Design the left main landing-gear leg of a 21.5 kg unmanned aircraft. Apart from the tyre, nothing else on that side softens a landing. Datum: centreline, runway level; y aft.

The root is held under a flat channel, underside at height 272, which ends 82 mm out. The channel has 6.4 mm holes at 18 and 54 mm out, at y 226 and 262, with room for a key above. The leg leaves the body about 98 mm out through an opening 68 mm long and 22 mm high, centred at y 244, height 264.

The wheel's middle plane is 320 mm out. Its 8 mm axle lies at y 180, height 65, and needs an upright face 299 mm out, with a flat for a 12 mm washer behind it.

A hard landing puts 530 N up through the tyre. The wheel may then rise 30 mm at most, or the propeller gets too close to the runway. Build rate is 12 aircraft a year.

The leg must bend and return, so I make it a leaf spring from one strip of 7075-T6, laser-cut and bent twice. A stiff strut would need a separate spring and pivot.

It is 8 mm thick and 64 mm wide at the root. Stress at the channel's edge is 530 N x 238 mm / 683 mm³ = 185 MPa, well below the roughly 500 MPa yield. The width tapers to 26 mm at the wheel, following the falling bending moment. I estimate 22 mm of rise, to be tested.

The strip sweeps 64 mm forward between its bends to reach the axle. Both bends have a 48 mm inside radius, six times the thickness. That is tight for this alloy, so first pieces are checked for cracks. The lower end is flat from height 72 down, just enough for the washer.

Four M6 threads in the root take screws from above, so nothing hangs below the leg.

The part in build123d (millimetres):

```python
"""Left leg."""

import math
from build123d import *

WHEEL_D = 130
AXLE_Z = WHEEL_D / 2
MAIN_Y = 180
AXLE_D = 8
LEG_T, LEG_RADIUS, LEG_Z, LEG_ROOT_Y, LEG_ROOT_W, LEG_FOOT_W = 8, 48, 268, 244, 64, 26
LEG_START, LEG_KNEE, LEG_ANKLE, LEG_TOE = 4, 104, (295, 95), 50
LEG_BOLTS = [(x, LEG_ROOT_Y + y) for x in (18, 54) for y in (-18, 18)]
CUT = Mode.SUBTRACT
LEFT, RIGHT = SIDES = (1, -1)


def tan(degrees):
    return math.tan(math.radians(degrees))


def along(point, axis, across=None):
    """The place at point whose z runs along axis, and whose x runs along across."""
    return Plane(Vector(point), x_dir=across, z_dir=Vector(axis)).location


def inset(polygon, depth):
    """A control polygon moved by depth to the right of its run."""
    legs = [(Vector(b) - Vector(a)).normalized() for a, b in zip(polygon, polygon[1:])]
    normals = [Vector(leg.Y, -leg.X) for leg in (legs[0], *legs, legs[-1])]
    return [tuple(Vector(p) + (m + n) * (depth / (1 + m.dot(n))))[:2] for p, m, n in zip(polygon, normals, normals[1:])]


LEG_SLOPE = math.degrees(math.atan2(LEG_Z - LEG_ANKLE[1], LEG_ANKLE[0] - LEG_KNEE))
LEG_SLANT = Plane((LEG_KNEE, 0, LEG_Z), x_dir=(1, 0, -tan(LEG_SLOPE)), z_dir=(tan(LEG_SLOPE), 0, 1))
LEG_RUN = math.hypot(LEG_ANKLE[0] - LEG_KNEE, LEG_Z - LEG_ANKLE[1])
LEG_TAPER = (24, LEG_RUN - 26)  # along the slant, from the knee
hand = LEFT

line = [(LEG_START, LEG_Z), (LEG_KNEE, LEG_Z), LEG_ANKLE, (LEG_ANKLE[0], LEG_TOE)]
plan = [(-200, LEG_ROOT_Y, LEG_ROOT_W), (LEG_TAPER[0], LEG_ROOT_Y, LEG_ROOT_W), (LEG_TAPER[1], MAIN_Y, LEG_FOOT_W), (LEG_RUN + 100, MAIN_Y, LEG_FOOT_W)]
with BuildPart() as leg:
    with BuildSketch(Plane.XZ):
        with BuildLine():
            upper, lower = inset(line, -LEG_T / 2), inset(line, LEG_T / 2)
            FilletPolyline(upper, radius=LEG_RADIUS + LEG_T)
            FilletPolyline(lower, radius=LEG_RADIUS)
            Line(upper[0], lower[0])
            Line(upper[-1], lower[-1])
        make_face()
    extrude(amount=400, both=True)
    with BuildSketch(LEG_SLANT):
        Polygon(*[(s, y - w / 2) for s, y, w in plan], *[(s, y + w / 2) for s, y, w in plan[::-1]], align=None)
    extrude(amount=200, both=True, mode=Mode.INTERSECT)
    with Locations(*[(x, y, LEG_Z) for x, y in LEG_BOLTS]):
        Cylinder(6 / 2, 2 * LEG_T, mode=CUT)
    with Locations(along((LEG_ANKLE[0], MAIN_Y, AXLE_Z), (1, 0, 0))):
        Cylinder(AXLE_D / 2, 2 * LEG_T, mode=CUT)
    if hand == RIGHT:
        mirror(about=Plane.YZ, mode=Mode.REPLACE)

result = leg.part
```
